The right wall of a bomb disposal robot's hull, which also carries the middle wheel. Datum: the ground under the middle axle, x forward, z up, in mm.

- Floor underside: (−380, 160), (−170, 160), (−90, 133), (90, 133), (380, 176). End walls fill x = 380 to 392 at both ends.
- The deck rests at z = 398 over x = ±169. The rear lid's rim is level at 350; the front one falls 12 degrees from (169, 365).
- Wheel drive at (0, 205): a 99.9 spigot and six M6 screws on 116, the first straight ahead, into a ring of 100 bore welded behind the wall, which centres it. The wheel runs 108 outside the wall and may carry 1.7 kN.
- M5 screws for battery bars pass at (−348.5, 343) and (−260.5, 343).
- Lid latches take M5 screws at (308, 289), (300, 250), (−321, 305) and (−321, 265).
- Joints with floor and walls must be watertight. Outdoor use.
- 30 a year.

The neighbours set the outline, so the choices left are metal, thickness and how the holes work. It is drawn in 5 mm aluminium 5052-H32, cut flat by laser and powder coated. It welds well to floor, walls and deck in continuous seams. Welding does undo its H32 temper, which is cold work: beside the seams the least yield strength falls from about 160 to 65 MPa.

The wheel's moment is 1.7 kN × 108 mm = 184 N m. Of the six screws on 116 mm, two lie level with the axle and four 50 mm above or below it. The most loaded one pulls 184 / (4 × 0.050) = 0.92 kN, which the ring behind takes in its threads. The wall is clamped between drive and ring, and takes the wheel's load from them. Its 101 mm opening clears the spigot, and its screw holes are 6.6 mm, so that the ring alone centres the drive.

The moment bends the wall most at the ring's seam, where the metal is soft. Round a stiff ring, 130 mm across, in a wide plate the stress is 3 × 184,000 / (π × 65 × 5²) = 108 MPa. Were the plate clamped all round at twice the ring's radius, it would still be 65 MPa, all that the soft metal bears. So 5 mm is too thin for 1.7 kN, and the wall must be 8 mm, which brings the 108 down to 42 MPa. It should grow inward, with floor, end walls and cross bars 3 mm shorter at this side and the battery liners 3 mm thinner.

The latch holes are threaded M5 in the wall itself: 5 mm gives one diameter of thread and leaves no nuts inside. The battery bars' screws pass through 5.5 mm holes. The holes are drilled in a jig.

CAD program (FreeCAD, mm):

```python
"""Hull side."""

import math
import FreeCAD as App
import Part
from FreeCAD import Vector

AXLE_Z = 205
CLEAR = {3: 3.4, 4: 4.5, 5: 5.5, 6: 6.6, 8: 9, 10: 11, 12: 13.5}  # ISO 273
HULL_X = 392
HULL_T = 5
WALL_T = 12
INSIDE_X = HULL_X - WALL_T
BELLY = [(-INSIDE_X, 160), (-170, 160), (-90, 133), (90, 133), (INSIDE_X, 176)]
DECK_X = 169
DECK_Z = 398
REAR_RIM_Z, FRONT_RIM_Z, LID_SLOPE = 350, 365, 12
NOSE_Z = FRONT_RIM_Z - (HULL_X - DECK_X) * math.tan(math.radians(LID_SLOPE))
BAR = 12
GASKET_T = 2
LATCH_X = 152
LATCH_SCREWS = (-45, -85)
BATTERY = (181, 77, 170)
BATTERY_ROOM = 5
BATTERY_X = BATTERY[0] / 2 + BATTERY_ROOM - INSIDE_X
BATTERY_Z = BELLY[0][1] + HULL_T
BATTERY_CLAMPS = [(BATTERY_X + x, BATTERY_Z + BATTERY[2] + GASKET_T + BAR / 2) for x in (-64, 24)]
NECK_BORE = 100
NECK_BOLTS = (6, 116)


def polar(radius, angle, centre=(0, 0)):
    return centre[0] + radius * math.cos(math.radians(angle)), centre[1] + radius * math.sin(math.radians(angle))


def circle_of(count, diameter, start=0, centre=(0, 0)):
    return [polar(diameter / 2, start + 360 * k / count, centre) for k in range(count)]


def holes(diameter, spots):
    """Cylinders along Y through the side, at spots (x, z)."""
    return [Part.makeCylinder(diameter / 2, 2 * HULL_T, Vector(x, -HULL_T, z), Vector(0, 1, 0)) for x, z in spots]


def lid_frame(end):
    """On the hull's rim at the deck; x runs outward along the lid."""
    if end == "front":
        return App.Placement(Vector(DECK_X, 0, FRONT_RIM_Z), App.Rotation(Vector(0, 1, 0), LID_SLOPE))
    return App.Placement(Vector(-DECK_X, 0, REAR_RIM_Z), App.Rotation(Vector(0, 0, 1), 180))


latches = [lid_frame(end).multVec(Vector(LATCH_X, 0, z)) for end in ("front", "rear") for z in LATCH_SCREWS]

corners = [(-HULL_X, BELLY[0][1]), *BELLY[1:], (HULL_X, BELLY[-1][1]), (HULL_X, NOSE_Z), (DECK_X, FRONT_RIM_Z), (DECK_X, DECK_Z),
           (-DECK_X, DECK_Z), (-DECK_X, REAR_RIM_Z), (-HULL_X, REAR_RIM_Z)]
outline = Part.makePolygon([Vector(x, -HULL_T / 2, z) for x, z in corners + corners[:1]])
side = Part.Face(outline).extrude(Vector(0, HULL_T, 0))
side = side.cut(
    holes(NECK_BORE + 1, [(0, AXLE_Z)])
    + holes(CLEAR[6], circle_of(*NECK_BOLTS, centre=(0, AXLE_Z)))
    + holes(CLEAR[5], BATTERY_CLAMPS)
    + holes(5, [(p.x, p.z) for p in latches])
)

result = side
Part.show(result)
```
